- The removable lid over a small motor and its leads, on a robot's elbow.
- Datum: the upper corner of a fixed front wall; distances across and down.
- The wall's outline runs from (0, 0) to (236, 0), (236, 83) and (184, 117). The lid follows it.
- The side at 0 and the floor belong to a fixed tray, which also holds the cables. Its edges stop 0.5 mm short of the lid.
- From the front wall to a flat plate that closes the lid's rear end is 154 mm.
- The front wall has tabs with M4 nuts, 14 mm behind it: two under the top, at 42 and 72 across, and two on the slope, 11 mm either side of its middle.
- The lid draws off rearward with all cables connected.
- Splashes; the motor and its plugs are themselves sealed to IP67.
- 300 a year.

Since the tray keeps the cables, the lid needs only the three remaining faces: top, far side and the sloping strip below it. One piece of 2 mm steel, cut by laser and bent twice, makes all three without a seam. The rear plate is welded on afterwards.

The outside follows the front wall: 236 mm across the top, 83 mm down the side and about 62 mm along the slope. Running the sheet on down the slope to the tray's floor keeps out most spray from below, but a slit of 0.5 mm stays open along the floor's edge. The motor and its plugs, sealed to IP67, bear the splashes that get through.

It is 153.5 mm long in a space of 154 mm. The 0.5 mm gap at the front wall lets coated edges part freely. Four 4.5 mm holes match the tabs, two in the top and two in the slope. All four screws are reached from outside.

CAD program (FreeCAD, mm):

```python
"""J4 cover top. The brief's datum, on the rear face of the front wall, is at x = -152, y = 72, z = 219; across is -y, down is -z and rearward is +x."""

import math
import FreeCAD as App
import Part
from FreeCAD import Vector


def path(points, x):
    """Closed lines through (y, z) points at a level of x; a third number rounds that corner."""
    spots, corners, edges = [Vector(x, p[0], p[1]) for p in points], [], []
    for k, here in enumerate(spots):
        start = end = here
        arc = []
        radius = points[k][2]
        if radius:
            a, b = (spots[k - 1] - here).normalize(), (spots[(k + 1) % len(spots)] - here).normalize()
            half = a.getAngle(b) / 2
            start, end = here + a * (radius / math.tan(half)), here + b * (radius / math.tan(half))
            middle = here + (a + b).normalize() * (radius / math.sin(half) - radius)
            arc = [Part.Arc(start, middle, end).toShape()]
        corners.append((start, arc, end))
    for k, (start, arc, end) in enumerate(corners):
        following = corners[(k + 1) % len(corners)][0]
        edges += arc + [Part.LineSegment(end, following).toShape()]
    return Part.Wire(edges)


def strip(points, t):
    """Section of a folded sheet: t thick to the left of a line, bent to an inside radius of t."""
    spots = [Vector(p[0], p[1], 0) for p in points]
    ways = [(b - a).normalize() for a, b in zip(spots, spots[1:])]
    near, far = [], []
    for here, a, b in zip(spots, [ways[0], *ways], [*ways, ways[-1]]):
        there, turn = here + Vector(-a.y - b.y, a.x + b.x, 0) * (t / (1 + a.dot(b))), a.cross(b).z
        radii = (0, 0) if abs(turn) < 1e-9 else (2 * t, t) if turn > 0 else (t, 2 * t)
        near.append((here.x, here.y, radii[0]))
        far.append((there.x, there.y, radii[1]))
    return near + far[::-1]


CLEARANCE = {3: 3.4, 4: 4.5, 5: 5.5, 6: 6.6, 8: 9, 10: 11, 12: 13.5, 16: 17.5}


def clear(points, out, d, grip):
    """Clearance holes for screws whose heads bear at the points and look outward."""
    return [Part.makeCylinder(CLEARANCE[d] / 2, grip + 1, p + out, out * -1) for p in points]


J4_MOTOR_FACE = -154
SHEET = 2

J4_LOW, J4_HIGH, J4_SIDE, J4_FAR, J4_END, J4_FRONT = 102, 219, -164, 72, 4, J4_MOTOR_FACE + SHEET
PLAY = 0.5  # between covers that come apart
J4_SECTION = [(J4_FAR, J4_HIGH), (J4_SIDE, J4_HIGH), (J4_SIDE, 136), (-112, J4_LOW)]

# Middle of the sloping face, with its outward normal
(y0, z0), (y1, z1) = J4_SECTION[2:]
J4_SLOPE = Vector(J4_FRONT + 14, (y0 + y1) / 2, (z0 + z1) / 2)
slope_out = Vector(0, z1 - z0, y0 - y1).normalize()
slope_along = Vector(0, y1 - y0, z1 - z0).normalize()

J4_SLOPE_SCREWS = [J4_SLOPE + slope_along * s for s in (-11, 11)]
J4_TOP_SCREWS = [Vector(J4_FRONT + 14, y, J4_HIGH) for y in (0, 30)]

section = Part.Face(path(strip(J4_SECTION, SHEET), J4_FRONT + PLAY))
cover = section.extrude(Vector(J4_END - SHEET - (J4_FRONT + PLAY), 0, 0))

holes = clear(J4_SLOPE_SCREWS, slope_out, 4, 2 * SHEET) + clear(J4_TOP_SCREWS, Vector(0, 0, 1), 4, 2 * SHEET)
result = cover.cut(holes)
Part.show(result)
```
